We need the first 1,000 mm of a 3,400 mm slide beam; a longer piece of the same section butts onto it. Measure y from the outside of the 6 mm end cap, x from the centre line.

On top:
- two rails, 28 wide, at x = ±90 from y = 380; M8 every 80 from y = 400
- a rack, 29 wide, back at x = -58 from y = 380; M8 at x = -48 every 125 from y = 442.5; 8 mm dowel at y = 415
- a stop at x = 21: M10 at y = 532 and 562, 8 mm dowel between
- M5 at y = 366, x = 0 and ±95

Right side: M5 at y = 605 and 935, 38 down. A foot with an open middle lies under y = 0 to 275.

Each M8 screw pulls 20 kN. The whole beam may sag 0.3 mm under 4.25 kN, midway over 3,141 mm. Rails and rack must run parallel. Indoors; 200 a year.

Sag sets the section. A 250 × 200 × 10 hollow section has about 50 × 10⁶ mm⁴, which gives 0.26 mm. S355 tube is sawn to length, so only the seats need milling.

Rails and rack each get a groove 30 wide and 2 deep. One wall is the shoulder that the piece is clamped against: x = ±76 for the rails, -58 for the rack. A relief 3.5 wide and 0.5 deep at its foot lets the grinding wheel finish the corner. The seats are rough milled now and ground once the beam is welded, because welding would move them.

Under a groove 8 mm of wall is left, one diameter of M8 thread. It strips at about 46 kN, against the screw's 20. All tapped holes go right through, so their chips fall inside; a 25 mm hole in the bottom, above the foot's opening, lets them out.

The part in CadQuery (millimetres):

```python
"""Near beam tube."""

import cadquery as cq

PIN_TIGHT = 0.02  # holes that hold an m6 dowel are reamed so much under size
BEAM_W, BEAM_H, BEAM_R, TUBE_L = 250, 200, 20, 3400
WALL = 10  # leaves one diameter of thread under the seats
NEAR_TUBE_L = 1000  # the shop has no gantry mill, and its longest table takes 2440: two lengths are rough milled, butt welded and dressed flush
CAP_T = 6
TALL_T = 10
BEAM_L = CAP_T + TUBE_L + TALL_T
SPLICE_Y = CAP_T + NEAR_TUBE_L
NEAR_SPAN = (CAP_T, SPLICE_Y)
FOOT_L = 275
VENT_D = 25
SEAT_W, SEAT_DEPTH, SEAT_RUNOUT = 30, 2, 8  # grooves for rails and rack; one wall of each is its datum shoulder
RELIEF_W, RELIEF_DEPTH, RELIEF_R = 3.5, 0.5, 1.5  # at the foot of each shoulder, for the wheel's corner
DOG_M, TOP_HOLE_Y, TRAY_DROP, TRAY_LAST_Y, TRAY_PITCH = 5, 3050, 38, 3245, 330
TRAY_HOLES = 9
BELLOWS_M, BELLOWS_PITCH = 5, 95
BELLOWS_Y = 366
TRACK_Y, TRACK_L, RAIL_X = 380, 3000, 90
TRACK_MID = TRACK_Y + TRACK_L / 2
RAIL_W = 28
RAIL_M = 8
RAIL_PITCH = 80
RAIL_HOLES = 38
RAIL_DATUM_X = RAIL_X - RAIL_W / 2  # both rails bear inward; the left one, beside the rack, is the master
RACK_L = 1000
RACK_BACK_X = -58
RACK_SECTIONS = TRACK_L // RACK_L
RACK_M, RACK_HOLE_X, RACK_PITCH = 8, 10, 125
RACK_HOLES = RACK_L // RACK_PITCH
RACK_DOWEL_D = 8
RACK_DOWEL_END = 35
RACK_SCREW_X = RACK_BACK_X + RACK_HOLE_X
STOP_X = 21
STOP_M, STOP_PITCH = 10, 30
STOP_YS = (547, BEAM_L - 193)
SHEAR_PIN_D = 8


def row(middle, pitch, count):
    return [middle + pitch * (k - (count - 1) / 2) for k in range(count)]


def grid(xs, ys):
    return [(x, y) for x in xs for y in ys]


RAIL_XS = (-RAIL_X, RAIL_X)
SEATS = ((-RAIL_DATUM_X, -1), (RACK_BACK_X, 1), (RAIL_DATUM_X, 1))  # each shoulder, and the way that it faces
RACK_YS = [TRACK_Y + k * RACK_L for k in range(RACK_SECTIONS)]
RACK_HOLE_YS = row(RACK_L / 2, RACK_PITCH, RACK_HOLES)
RACK_DOWEL_YS = (RACK_DOWEL_END, RACK_L - RACK_DOWEL_END)
BELLOWS_XS = row(0, BELLOWS_PITCH, 3)
RAIL_HOLE_YS = row(0, RAIL_PITCH, RAIL_HOLES)
RAIL_SCREWS = grid(RAIL_XS, [TRACK_MID + y for y in RAIL_HOLE_YS])
RACK_SCREWS = [(RACK_SCREW_X, start + y) for start in RACK_YS for y in RACK_HOLE_YS]
RACK_DOWELS = [(RACK_SCREW_X, start + y) for start in RACK_YS for y in RACK_DOWEL_YS]
STOPS = grid([STOP_X], STOP_YS)
STOP_SCREWS = [(x, y) for x, middle in STOPS for y in row(middle, STOP_PITCH, 2)]
BELLOWS_SCREWS = grid(BELLOWS_XS, [BELLOWS_Y])
TOP_HOLE = [(STOP_X, TOP_HOLE_Y)]
TRAY_SCREWS = [(BEAM_W / 2, TRAY_LAST_Y - k * TRAY_PITCH) for k in range(TRAY_HOLES)]
FEET = grid([0], (FOOT_L / 2, BEAM_L - FOOT_L / 2))


def within(points, span):
    return [(x, y) for x, y in points if span[0] < y < span[1]]


span = NEAR_SPAN

section = cq.Workplane("XZ", origin=(0, span[0], -BEAM_H / 2))
bore = (
    section.rect(BEAM_W - 2 * WALL, BEAM_H - 2 * WALL)
    .extrude(span[0] - span[1])
    .edges("|Y")
    .fillet(BEAM_R - WALL)
)
tube = (
    section.rect(BEAM_W, BEAM_H)
    .extrude(span[0] - span[1])
    .edges("|Y")
    .fillet(BEAM_R)
    .cut(bore)
)

for x, way in SEATS:
    seat = (
        cq.Workplane("XY", origin=(x + way * SEAT_W / 2, TRACK_MID, 0))
        .rect(SEAT_W, TRACK_L + 2 * SEAT_RUNOUT)
        .extrude(-SEAT_DEPTH)
        .edges("|Z")
        .fillet(SEAT_RUNOUT)
    )
    relief = (
        cq.Workplane("XY", origin=(x + way * RELIEF_W / 2, TRACK_MID, 0))
        .rect(RELIEF_W, TRACK_L)
        .extrude(-SEAT_DEPTH - RELIEF_DEPTH)
        .edges("|Z")
        .fillet(RELIEF_R)
    )
    tube = tube.cut(seat).cut(relief)

for points, d in ((RAIL_SCREWS, RAIL_M), (RACK_SCREWS, RACK_M), (RACK_DOWELS, RACK_DOWEL_D - PIN_TIGHT), (STOP_SCREWS, STOP_M), (STOPS, SHEAR_PIN_D),
                  (BELLOWS_SCREWS, BELLOWS_M), (TOP_HOLE, DOG_M)):
    if holes := within(points, span):
        tube = tube.cut(cq.Workplane("XY").pushPoints(holes).circle(d / 2).extrude(-WALL - 1))

tray_holes = (
    cq.Workplane("YZ", origin=(BEAM_W / 2, 0, 0))
    .pushPoints([(y, -TRAY_DROP) for x, y in within(TRAY_SCREWS, span)])
    .circle(DOG_M / 2)
    .extrude(-WALL - 1)
)
vents = (
    cq.Workplane("XY", origin=(0, 0, -BEAM_H))
    .pushPoints(within(FEET, span))
    .circle(VENT_D / 2)
    .extrude(WALL + 1)
)
tube = tube.cut(tray_holes).cut(vents)

result = tube
```
